Joins a robot's forearm to the nodding head of its wrist. Datum: forearm axis x (toward the tool) crosses nodding axis y (mm).
- Forearm: face x −152, eight M8 on 104 circle from 22.5°, 8 pin y −52.
- Bearing sleeve: 72 to x −92, then 64 to −49; collar 84, sunk 4; O-ring 84×2.
- Nodding drive: face y −60, spigot 120, sixteen M6 on 148 circle from 11.25°, 6 pin z −74.
- Head's bearing: 40 bore, y 66–78; seal's sleeve 42 bore, y 56–66.
- Cross-shaft bearings: 26 outside, from y 32; cap at y 78, four M3 on 33 circle from 45°.
- Two mitre gears, 67 across, mesh in grease at the centre.
- Head's rim nods ±125°; there it lies 44 from the x axis at x −121, and must meet a 2 mm pad just beyond.
- 675 N m bending or twisting; splashes; 1,500 a year.

Two crossing bores with a gear room where they meet call for a cored casting. One L-shaped sand core forms both. A356 keeps the mass at the arm's end low.

The head's rim decides the neck. A round neck of 52 mm radius would stop the head too early, so it has flats at z ±41.5. With the 2 mm pads they stand at 43.5, just inside the rim's 44. The flats leave 4.5 mm of wall at the thinnest. With a section modulus of about 58,000 mm³, 675 N m gives 12 MPa.

The journal for the head's bearing is machined on the casting. The seal's sleeve has its own larger step, so it passes freely over the bearing's seat.

Two of the drive's screws lie over the neck. Their threads are 18 mm deep where the others have 25, so that they end short of the grease. An M8 port underneath serves for greasing.

CAD program (build123d, mm):

```python
"""Wrist housing."""

import math
from functools import cache
from typing import NamedTuple
from build123d import *

X, Y, Z = Vector(1, 0, 0), Vector(0, 1, 0), Vector(0, 0, 1)
STOCK = 3
DRAFT = 1
LEAD_IN = 0.5
PITCH = {3: 0.5, 4: 0.7, 5: 0.8, 6: 1, 8: 1.25, 10: 1.5, 12: 1.75, 16: 2, 20: 2.5}
TAP_DRILL = {3: 2.5, 4: 3.3, 5: 4.2, 6: 5, 8: 6.8, 10: 8.5, 12: 10.2, 16: 14, 20: 17.5}
BOND_PLAY = 0.04
GREASE_THREAD = 8
WRIST_X = -152
WRIST_FLANGE_R = 60
WRIST_BOLT_R = 52
WRIST_NECK_R, NOTCH_X, NOTCH_Z, BARREL_R, BEND_Y = 52, (-137, -55), 41.5, 49, -60
JOURNAL_D, JOURNAL_Y, SLEEVE_D, SLEEVE_COLLAR, COLLAR_SEAL = 40, (56, 78), 72, (84, 8), (87.2, 2.4)
JOURNAL_STEP = (42, 65.5)  # diameter and end of the seal sleeve's seat; the sleeve passes clear over the bearing's
COLLAR_RECESS = SLEEVE_COLLAR[1] / 2 - 0.03  # the wrist's bolts nip the collar
GEAR_FLOOR_Y = 82
CROSS_BEARING_Y = (32, 66)
CAP_BOLT_R = 16.5


class Reducer(NamedTuple):
    """A reducer unit: its case stands on z = 0, and its output faces along z."""
    name: str
    bought: str
    r: float
    length: float
    bolt_r: float
    bolts: int
    screw: tuple
    seat: float
    out_r: float
    out_z: float
    out_bolt_r: float
    out_angles: tuple
    out_thread: tuple
    oring: tuple
    ratio: float
    bore: float = 0
    spigot: float = 0
    pilot: float = 0
    body_r: float = 0
    dowels: tuple = ()  # radius, angles
    case_dowel: int = 8

    @property
    def angles(self):
        return spaced(self.bolts, 180 / self.bolts)

    @property
    def dowel(self):
        return 8 if self.spigot else 12

    @property
    def case_dowel_at(self):
        """One dowel between two bolts clocks the case, and with it its zero slot, to the link."""
        return Y * self.bolt_r

    @property
    def port(self):
        """The mouth of the case's grease port, toward the output end."""
        return Vector(self.body_r or self.r, 0, round(0.6 * self.length))


def spaced(count, first=0):
    return tuple(first + 360 * k / count for k in range(count))


BEND_REDUCER = Reducer("Bend reducer", "strain wave reducer unit size 40, 80:1, 268 N m", 83, 46, 74, 16, (6, 55), 39,
                       60, 51, 46, spaced(8, 22.5), (8, 15), (128, 2), 80, spigot=120, pilot=50, dowels=(46, (0,)), case_dowel=6)
SPIGOT_H = 5
CASE_TURN = {"J1": 90, "J2": -80, "J3": 90, "J4": 180, "J5": 180, "J6": 90}  # where each case has its grease port and zero slot
WRIST_DOWEL = (8, 20)
DIAMOND_PIN = {12: 24, 8: 20, 6: 16}  # diameter: length. Beside a spigot or a round dowel it only clocks, and leaves their distance free


def xy(z):
    return Plane.XY.offset(z)


def xz(y):
    return Plane.XZ.offset(-y)


def yz(x):
    return Plane.YZ.offset(x)


def frame(at, z, x=None):
    z = Vector(z)
    return Plane(at, x_dir=x or (Y if abs(z.Y) < 0.5 else X).cross(z).cross(-z), z_dir=z).location


def spot(place, *point):
    return (place * Pos(*point)).position


def way(place, direction):
    return spot(place, direction) - place.position


def circle_of(place, r, angles, z=0):
    return [spot(place * Rot(0, 0, a), r, 0, z) for a in angles]


def outline(points, r=0, grow=0):
    """A polygon, grown or shrunk, with its corners rounded by r or by a point's third number."""
    corners = [p[:2] for p in points]
    turning = sum(a[0] * b[1] - a[1] * b[0] for a, b in zip(corners, corners[1:] + corners[:1]))
    with BuildSketch() as s:
        Polygon(*(corners if turning > 0 else corners[::-1]), align=None)
        if grow:
            offset(amount=grow, kind=Kind.INTERSECTION)
        if r:
            fillet(s.vertices(), r)
        for p in points:
            if len(p) > 2:
                fillet(s.vertices().sort_by_distance((*p[:2], 0))[0], p[2])
    return s.sketch


def box_outline(u0, u1, v0, v1, r=0):
    return outline([(u0, v0), (u1, v0), (u1, v1), (u0, v1)], r)


def discs(*circles, hole=0, blend=0):
    """Overlapping circles (radius, u, v), blended where they meet."""
    with BuildSketch() as s:
        for r, *centre in circles:
            with Locations(tuple(centre) or (0, 0)):
                Circle(r)
        if blend:
            fillet([v for v in s.vertices() if sum(abs(math.dist((v.X, v.Y), c[1:]) - c[0]) < 1e-4 for c in circles) > 1], blend)
        if hole:
            with Locations(tuple(circles[0][1:]) or (0, 0)):
                Circle(hole, mode=Mode.SUBTRACT)
    return s.sketch


def spin(profile, place=Location(), mode=Mode.ADD):
    """Revolves a profile of (radius, z) about the z of a place."""
    revolve(place * (Plane.XZ * outline(profile)), Axis(place.position, way(place, Z)), mode=mode)


def prism(sketch, plane, length, mode=Mode.ADD):
    extrude(plane * sketch, length, dir=plane.z_dir, mode=mode)


def drafted(sketch, plane, ahead, behind=0, mode=Mode.ADD, draft=DRAFT):
    """Extrudes from a parting plane, along its normal and against it, with draft both ways."""
    halves = []
    for length, flip in ((ahead, False), (behind, True)):
        if length:
            half = Solid.extrude_taper(sketch.face(), Z * length, draft)
            halves.append(plane * (half.mirror(Plane.XY) if flip == (half.center().Z > 0) else half))
    add(halves[0].fuse(*halves[1:]) if len(halves) > 1 else halves[0], mode=mode)


def cutter(profile, at, out):
    face = Face(Wire.make_polygon([(r, 0, z) for r, z in profile]))
    return frame(at, out) * Solid.revolve(face, 360, Axis.Z)


class Flat(NamedTuple):
    """A milled face: all that stands over its floor goes. With walls, the cutter stays inside the floor's outline."""
    name: str
    floor: Sketch
    out: Vector
    height: float = STOCK + 1
    tool: float = 63
    walls: bool = False

    def solids(self):
        return [Solid.extrude(f, self.out * self.height) for f in self.floor.faces()]


class Bore(NamedTuple):
    """A round seat from its mouth inward; rough is the diameter that is open before, and a fit gets a lead-in."""
    name: str
    at: Vector
    out: Vector
    d: float
    depth: float
    rough: float = 0
    fit: bool = False
    above: float = 0

    def solids(self):
        r = self.d / 2
        mouth = [(r, -LEAD_IN), (r + LEAD_IN, 0), (0, 0)] if self.fit else [(r, self.above), (0, self.above)]
        return [cutter([(0, -self.depth), (r, -self.depth), *mouth], self.at, self.out)]


class Journal(NamedTuple):
    """A round stub, from its end down to its shoulder."""
    name: str
    at: Vector
    out: Vector
    d: float
    depth: float
    shoulder: float
    lead: bool = True

    def solids(self):
        r, far = self.d / 2, self.shoulder / 2
        end = [(r - LEAD_IN, 0), (r, -LEAD_IN)] if self.lead else [(r, 0)]
        return [cutter([(r, -self.depth), (far, -self.depth), (far, 0), *end], self.at, self.out)]


class Holes(NamedTuple):
    """Like holes: "drill", "ream" or "tap". They start on the floor of their counterbore (diameter, height), if they have one."""
    name: str
    points: list
    out: Vector
    kind: str
    d: float
    depth: float
    counterbore: tuple = ()
    point: float = 140

    @property
    def drill(self):
        """Diameter and full depth of the drilled hole."""
        if self.kind == "tap":
            return TAP_DRILL[self.d], self.depth + 3 * PITCH[self.d]
        return (round(self.d - 0.3, 1), self.depth + 1) if self.kind == "ream" else (self.d, self.depth)

    def solids(self):
        (d, deep), r = self.drill, self.d / 2
        profile = [(0, -deep - d / 2 * math.tan(math.radians(90 - self.point / 2))), (d / 2, -deep)]
        if self.kind != "drill":
            profile += [(d / 2, -self.depth), (r, -self.depth)]
        wide, high = self.counterbore or (0, 0)
        profile += [(r, 0), (wide / 2, 0), (wide / 2, high), (0, high)] if wide else [(r, 0), (0, 0)]
        return [cutter(profile, p, self.out) for p in self.points]


def machine(cuts):
    for cut in cuts:
        add(cut.solids(), mode=Mode.SUBTRACT)


J5_SEAT = frame((0, BEND_Y, 0), -Y, X)  # on the wrist housing
ALONG_X, ALONG_Y = frame((0, 0, 0), X, Y), frame((0, 0, 0), Y, X)


def case_place(joint, seat):
    return seat * Rot(0, 0, CASE_TURN[joint])


def case_dowel_hole(joint, unit, seat):
    return Holes("case dowel", [spot(case_place(joint, seat), unit.case_dowel_at)], way(seat, Z), "ream", unit.case_dowel, DIAMOND_PIN[unit.case_dowel] / 2 + 1)


def grease_way(port, length):
    """The thread of a nipple or plug, and the drilling from it to the gears."""
    return [Holes("grease way", [port.position], way(port, Z), "drill", TAP_DRILL[GREASE_THREAD], length),
            Holes("grease port", [port.position], way(port, Z), "tap", GREASE_THREAD, 11)]


WRIST_BOLTS, WRIST_DOWEL_AT = spaced(8, 22.5), Vector(WRIST_X, -WRIST_BOLT_R, 0)


@cache
def wrist_pattern():
    flange = BEND_REDUCER.r
    with BuildPart() as p:
        spin([(0, WRIST_X - 5), (WRIST_FLANGE_R, WRIST_X - 5), (WRIST_FLANGE_R, -114, 6), (WRIST_NECK_R, -104, 8), (WRIST_NECK_R, -55, 40), (BARREL_R - 3, -8), (0, -8)], ALONG_X)
        for s in (1, -1):
            prism(outline([(NOTCH_X[0] - 1, s * 70), (NOTCH_X[0], s * NOTCH_Z), (NOTCH_X[1], s * NOTCH_Z, 10), (NOTCH_X[1] + 40, s * 70)]), xz(70), 140, Mode.SUBTRACT)
        spin([(0, BEND_Y - 5), (flange, BEND_Y - 5), (flange, -38, 2), (64, -36, 4), (BARREL_R, -22, 14), (BARREL_R, JOURNAL_Y[0] - 2, 6), (JOURNAL_D / 2 + 12, JOURNAL_Y[0] - 1),
              (JOURNAL_D / 2 + STOCK, JOURNAL_Y[0] + 3), (JOURNAL_D / 2 + STOCK, JOURNAL_Y[1] + 2), (0, JOURNAL_Y[1] + 3)], ALONG_Y)
        drafted(discs((10, 0, 5)), xy(0), BARREL_R + STOCK, BARREL_R + STOCK, draft=2)
        drafted(box_outline(WRIST_X - 3.5, 100, BEND_Y - 3.5, 100), xy(0), 100, 100, Mode.INTERSECT)
    return p.part


@cache
def wrist_room():
    with BuildPart() as p:
        spin([(0, BEND_Y - 4), (39, BEND_Y - 4), (39, 28, 6), (0, 28)], ALONG_Y)
        spin([(0, WRIST_X - 4), (SLEEVE_D / 2 - STOCK, WRIST_X - 4), (SLEEVE_D / 2 - STOCK, -94), (SLEEVE_D / 2 + 1, -90), (SLEEVE_D / 2 + 1, -19), (0, -19)], ALONG_X)
    return p.part


def cap_screws(place, z=0):
    return circle_of(place, CAP_BOLT_R, spaced(4, 45), JOURNAL_Y[1] + z)


WRIST_PORT = frame((0, 5, -BARREL_R - STOCK), -Z)
BEND_BOLTS = circle_of(J5_SEAT, BEND_REDUCER.bolt_r, BEND_REDUCER.angles)
NECK_BOLTS = sorted(BEND_BOLTS, key=lambda at: at.X)[:2]
WRIST_CUTS = [
    Flat("bend reducer face", xz(BEND_Y) * discs((BEND_REDUCER.r + 2,), hole=36), -Y, 5),
    Bore("bend reducer seat", J5_SEAT.position, -Y, BEND_REDUCER.spigot, SPIGOT_H + 1, 76, True),
    Holes("bend reducer bolts", [at for at in BEND_BOLTS if at not in NECK_BOLTS], -Y, "tap", 6, 25),
    Holes("bend reducer bolts over the neck", NECK_BOLTS, -Y, "tap", 6, 18),  # they end short of the grease room
    case_dowel_hole("J5", BEND_REDUCER, J5_SEAT),
    Flat("journal end", xz(JOURNAL_Y[1]) * discs((JOURNAL_D / 2 + 5,)), Y),
    Journal("journal", Y * JOURNAL_Y[1], Y, JOURNAL_D, JOURNAL_Y[1] - JOURNAL_STEP[1], 70),
    Journal("seal sleeve's seat", Y * JOURNAL_STEP[1], Y, JOURNAL_STEP[0] - BOND_PLAY, JOURNAL_STEP[1] - JOURNAL_Y[0], 70, lead=False),
    Holes("cross shaft passage", [Y * GEAR_FLOOR_Y], Y, "drill", 22, GEAR_FLOOR_Y - 26),
    Bore("cross shaft bearings", Y * JOURNAL_Y[1], Y, 26, JOURNAL_Y[1] - CROSS_BEARING_Y[0], 22, True),
    Holes("bearing cap screws", cap_screws(ALONG_Y), Y, "tap", 3, 8.5),
    Flat("forearm face", yz(WRIST_X) * discs((WRIST_FLANGE_R + 2,), hole=30), -X, 5, 40),
    Bore("O-ring seat", X * WRIST_X, -X, *COLLAR_SEAL, SLEEVE_D - 8, True),  # squeezes the ring round the collar by 18%
    Bore("sleeve collar", X * (WRIST_X + COLLAR_SEAL[1]), -X, SLEEVE_COLLAR[0] + 0.2, COLLAR_RECESS - COLLAR_SEAL[1], SLEEVE_D - 8),
    Bore("sleeve seat", X * (WRIST_X + COLLAR_RECESS), -X, SLEEVE_D, 59, SLEEVE_D - 8, True),
    Holes("forearm bolts", circle_of(ALONG_X, WRIST_BOLT_R, WRIST_BOLTS, WRIST_X), -X, "tap", 8, 19),
    Holes("forearm dowel", [WRIST_DOWEL_AT], -X, "ream", WRIST_DOWEL[0], WRIST_DOWEL[1] / 2 + 1),
    *grease_way(WRIST_PORT, 16)]


@cache
def make_wrist_housing():
    with BuildPart() as p:
        add(wrist_pattern())
        add(wrist_room(), mode=Mode.SUBTRACT)
        machine(WRIST_CUTS)
    return p.part


result = make_wrist_housing()
```
